The wire inside a toy's tail is clamped to the end of a turning socket. This part is the clamp; it is fitted last, from below, and comes off for service.

Datum: the socket's end face, z up, on its axis.
- Socket: 10 mm journal with a pilot for a 2 x 6 mm pan-head screw, head 3.8 mm across and 1.65 mm high.
- Wire: 1.6 mm, lies in a groove as an eye round the screw and stands 0.1 mm below the end face. It leaves toward -y; its 2.6 mm sheath starts 6.7 mm from the axis.
- The wire is bent by hand again and again just outside the clamp.
- A felt ring lies round the journal at z = 2.1.
- A half ring of 19 mm bore surrounds the part.
- Pull: 90 N downward.
- Fur brushes past it.

50,000 a year.

The cap has to press on the wire and not on the socket. Its floor therefore lies on the wire, 0.1 mm clear of the end face, and the screw's force goes into the clamp.

A rim, 1.5 mm high, fits round the journal with a 10.15 mm bore. It centres the cap and stays 0.7 mm below the felt. Outside, the cap is about 12.8 mm across, well inside the half ring.

The wire leaves through a notch that widens from 1.9 mm inside the rim to 4.8 mm outside and also deepens, so that the wire bends over a flare and not over an edge. That matters most for its life. The flare is a slope of 12° that starts above the floor; one that began 1.75 mm wide, with play for the wire, would leave a step of 0.075 mm in the floor. A sharp edge at the outside would kink a wire bent further than the slope, so the notch's outer edge is rounded by 1 mm, at the bottom and on both sides.

Bent sideways or upward, the wire first meets the end of the socket's groove. The socket's designer is asked to round that edge by 0.5 mm; the groove is 1.5 mm deep, so the round ends at z = 2, just below the felt.

The screw head sits in a recess 1.5 mm deep, which leaves 0.15 mm proud and 1 mm of floor under it. The wire pulls at the notch, 6.4 mm from the axis, and the cap pries on the eye, 2.6 mm behind the axis, so at 90 N the screw carries up to 90 x (6.4 + 2.6) / 2.6 = 312 N and that floor shears at 312 / (π x 3.8 x 1) = 26 MPa. Glass-filled nylon carries this and creeps less under a clamp than plain nylon.

It is injection moulded with a straight pull. The lower edge is rounded by 0.6 mm for the fur.

The model, in FreeCAD:

```python
"""Spine cap. Here z = 0 is its underside, 2.6 mm below the socket's end face; CAP_Z and SPINE_Z are heights in the whole toy."""

import math
import FreeCAD as App
import Part
from FreeCAD import Vector

DRAFT = 1
CLEAR_D = 2.3
RUN = 0.15
JOURNAL_D = 10
CAP_Z, CAP_D, CAP_T, CAP_RIM, HEAD_RECESS = 6.3, 13, 2.5, 1.5, (4.2, 1.5)
SPINE_D = 1.6
SHEATH_D = 2.6
SPINE_Z = CAP_Z + CAP_T + SPINE_D / 2


def post(at, d, tip, root):
    """A round boss or core pin along z, d across at its tip and drafted toward its root."""
    x, y = at
    height = abs(root - tip)
    return Part.makeCone(d / 2, d / 2 + height * math.tan(math.radians(DRAFT)), height, Vector(x, y, tip), Vector(0, 0, root - tip))


cap = post((0, 0), CAP_D - 0.2, 0, CAP_T + CAP_RIM)
cap = cap.makeFillet(0.6, [e for e in cap.Edges if e.CenterOfMass.z < 0.001])
cap = cap.cut(post((0, 0), JOURNAL_D + RUN, CAP_T, CAP_T + CAP_RIM))
cap = cap.cut(post((0, 0), HEAD_RECESS[0], HEAD_RECESS[1], 0))

sections = []
for ahead, width in ((JOURNAL_D / 2 - 1, SPINE_D - 0.1), (CAP_D / 2, SHEATH_D)):  # a flared mouth for the wire; it starts above the floor, and so leaves no step
    r, y, z = width / 2, -ahead, SPINE_Z - CAP_Z
    top = z + 2 * CAP_RIM
    left, right = Vector(-r, y, z), Vector(r, y, z)
    arc = Part.Arc(left, Vector(0, y, z - r), right).toShape()
    sides = Part.makePolygon([right, Vector(r, y, top), Vector(-r, y, top), left])
    sections.append(Part.Wire([arc] + sides.Edges))
cap = cap.cut(Part.makeLoft(sections, True, True))
cap = cap.makeFillet(1, [e for e in cap.Edges if e.CenterOfMass.y < -JOURNAL_D / 2 - 1])  # the mouth's outer edge, so that the wire bends over a round
cap = cap.cut(Part.makeCylinder(CLEAR_D / 2, CAP_T + CAP_RIM))

result = cap
Part.show(result)
```
